Mount the lift's worm motor so that it hangs on the cross shaft and follows it. From the shaft's axis, x rearward, y up, in mm:

- shaft bush, 10 outside
- motor shaft (42.3, -15.4), boss 13; M4 screws (77.3, -0.4), (77.3, -30.4), (29.3, -30.4)
- gear cover, M3: (0, 37), (46.1, 6.3), (60.3, -28)
- two switches, M2 screws 9.5 apart, centred on (-24.3, 30.4) at 28° and (-35.4, -16) at -55°, adjustable by 1.2
- a 5 mm gear pin at radius 22 points forward and needs end stops at 27° below and 54° above level
- two fixed 10 mm sleeves along x, free from 91.5 to 97.5, at y 61, 16 and 44 sideways from the motor's face; they take the torque, 6.6 N m at most

A beam fills x 33 to 90 above y 14. A wall notch's floor is at y -39. Ten a year.

Nearly every interface lies in one plane, so this is a 3 mm steel plate, laser cut with one bend, then blackened.

The plate passes under the beam with its top edge at y 11, then rises behind it as a 20 mm wide strip. A flange bent at 3 mm radius meets the sleeves. Its 10.4 mm holes slide on them by 3 mm, so the plate takes its place from the shaft and the bushes don't bind.

The torque puts 6.6 N m / 94.5 mm = 70 N on the sleeves. If the outer one takes it all, the strip bends under 70 × 45.5 mm: 106 N/mm², against a yield of 235.

A 5.4 mm wide arc is cut for the gear's pin, and its ends are the stops. They see 6.6 N m / 22 mm = 300 N. The switch holes are 4.4 mm for M2 screws, which gives the 1.2 mm of setting. The cover's M3 threads are tapped into the plate.

The part in build123d (millimetres):

```python
"""Lift bracket."""

import math
from build123d import *

SIDES = (-1, 1)
UP = (0, 0, 1)
FORE = (0, -1, 0)


def sin(degrees):
    return math.sin(math.radians(degrees))


def cos(degrees):
    return math.cos(math.radians(degrees))


CLEAR = {2: 2.2, 3: 3.4, 3.5: 4, 4: 4.5, 5: 5.5, 6: 6.6}
BEAM = 57
BEAM_Y = 125
BEAM_BACK = BEAM_Y + BEAM
BEAM_BOLTS = [(-56, 199), (-28, 199)]
PIVOT_Y = 92
LOWER_Z = 138
LIFT_LOW = -27
LIFT_HIGH = 54
BUSH_D = 10
MODULE = 1.5
PINION_TEETH = 20
GEAR_TEETH = 40
MESH_DIP = 20
CENTRES = MODULE * (PINION_TEETH + GEAR_TEETH) / 2
WORM_AT = (CENTRES * cos(MESH_DIP), -CENTRES * sin(MESH_DIP))  # the motor's shaft, from the cross shaft
STOP_D = 5
STOP_R = 22
STOP_PLAY = 0.4
BRACKET_X, BRACKET_T, BRACKET_R = -12, 3, 3
BRACKET_NOSE_R, BRACKET_BELOW, BRACKET_TOP, RISER_W, FLANGE_L, FLANGE_H = 46, 36, 11, 20, 55, 20
ANCHOR_D = 10
ANCHOR_L = 6
ANCHOR_FLANGE = (16, 1.5)
ANCHOR_PLAY = 0.4
GUARD_PLAY = 1.5
GUARD_POST_D = 8
WORM_BOSS_D = 13
WORM_BOSS_HOLE = WORM_BOSS_D + 0.3
WORM_THREADS = [(x, y) for x in (-35, 13) for y in (-15, 15)]
FINGER_REACH = 24
SWITCH_PITCH = 9.5
SWITCH_TOUCH, SWITCH_PRESSED = 7.2, 14.2  # the roller's place and top on the cam's dwell: it trips at 14.8 and bottoms at 13.95
SWITCH_BEYOND = 8  # degrees from the cam's middle at a stop to the roller
SWITCH_SETTING = 4.4


def frame(origin, z_dir, x_dir=None):
    return Location(Plane(origin, x_dir=x_dir, z_dir=z_dir))


def switch_seat(slope, way):
    """A lift switch's middle and its own x and y, seen along the cross shaft. way: 1 the upper, -1 the lower."""
    slope += way * SWITCH_BEYOND
    out, ahead = Vector(-cos(slope), sin(slope)), Vector(sin(slope), cos(slope)) * way
    return out * (FINGER_REACH + SWITCH_PRESSED) - ahead * SWITCH_TOUCH, ahead, -out


LIFT_SWITCHES = [switch_seat(LIFT_HIGH, 1), switch_seat(LIFT_LOW, -1)]
LIFT_SWITCH_HOLES = [tuple(middle + along * (i * SWITCH_PITCH / 2))[:2] for middle, along, _ in LIFT_SWITCHES for i in SIDES]
GEAR_TIP, PINION_TIP = MODULE * (GEAR_TEETH + 2), MODULE * (PINION_TEETH + 2)
GUARD_ROOMS = [((0, 0), GEAR_TIP / 2 + GUARD_PLAY), (WORM_AT, PINION_TIP / 2 + GUARD_PLAY)]
GUARD_POSTS = [(x + (r + GUARD_POST_D / 2) * cos(a), y + (r + GUARD_POST_D / 2) * sin(a))
               for ((x, y), r), angles in zip(GUARD_ROOMS, ((90,), (80, -35))) for a in angles]
WORM_HOLES = [(WORM_AT[0] - x, WORM_AT[1] - y) for x, y in WORM_THREADS if x < 0 or y > 0]  # the fourth thread lies behind the gear
FLANGE_AT, FLANGE_Y = BEAM_BACK + ANCHOR_FLANGE[1] + (ANCHOR_L - BRACKET_T) / 2 - PIVOT_Y, BEAM_BOLTS[0][1] - LOWER_Z
RISER_AT = FLANGE_AT + BRACKET_T + BRACKET_R


def lift_bracket_outline():
    """The plate as far as its bend; the origin is on the cross shaft, x runs rearward."""
    back, top, chin = RISER_AT + RISER_W, FLANGE_Y + FLANGE_H / 2, -math.sqrt(BRACKET_NOSE_R**2 - BRACKET_BELOW**2)
    with BuildSketch() as outline:
        with BuildLine():
            Polyline((chin, -BRACKET_BELOW), (back, -BRACKET_BELOW), (back, top), (RISER_AT, top), (RISER_AT, BRACKET_TOP),
                     (26, BRACKET_TOP), (14, BRACKET_NOSE_R), (0, BRACKET_NOSE_R))
            ThreePointArc((0, BRACKET_NOSE_R), (-BRACKET_NOSE_R, 0), (chin, -BRACKET_BELOW))
        make_face()
        fillet([v for v in outline.vertices() if v.X > 1 and (v.X > back - 1 or v.Y < top - 1)], 5)
    return outline.sketch


def stop_arc():
    short = math.degrees(STOP_PLAY / 2 / STOP_R)  # the pin meets the arc's end only after it has passed its centre
    with BuildSketch() as arc:
        SlotArc(CenterArc((0, 0), STOP_R, 180 - LIFT_HIGH + short, LIFT_HIGH - LIFT_LOW - 2 * short, mode=Mode.PRIVATE), STOP_D + STOP_PLAY)
    return arc.sketch


with BuildPart() as bracket:
    extrude(lift_bracket_outline(), BRACKET_T)
    with BuildSketch(Plane((RISER_AT, FLANGE_Y, -BRACKET_R), (1, 0, 0), FORE)):
        Circle(BRACKET_R + BRACKET_T)
        Circle(BRACKET_R, mode=Mode.SUBTRACT)
        Rectangle(20, 20, align=(Align.MAX, Align.MIN), mode=Mode.INTERSECT)
        with Locations((-BRACKET_R, 0)):
            Rectangle(BRACKET_T, FLANGE_L - BRACKET_R, align=(Align.MAX, Align.MAX))
    extrude(amount=FLANGE_H / 2, both=True)
    Hole(BUSH_D / 2)
    with Locations(WORM_AT):
        Hole(WORM_BOSS_HOLE / 2)
    with Locations(*WORM_HOLES):
        Hole(CLEAR[4] / 2)
    extrude(stop_arc(), BRACKET_T, dir=UP, mode=Mode.SUBTRACT)
    with Locations(*LIFT_SWITCH_HOLES):
        Hole(SWITCH_SETTING / 2)
    with Locations(*GUARD_POSTS):
        Hole(3 / 2)
    with Locations(*[frame((FLANGE_AT, FLANGE_Y, x - BRACKET_X), (-1, 0, 0)) for x, _ in BEAM_BOLTS]):
        Hole((ANCHOR_D + ANCHOR_PLAY) / 2)

result = bracket.part
```
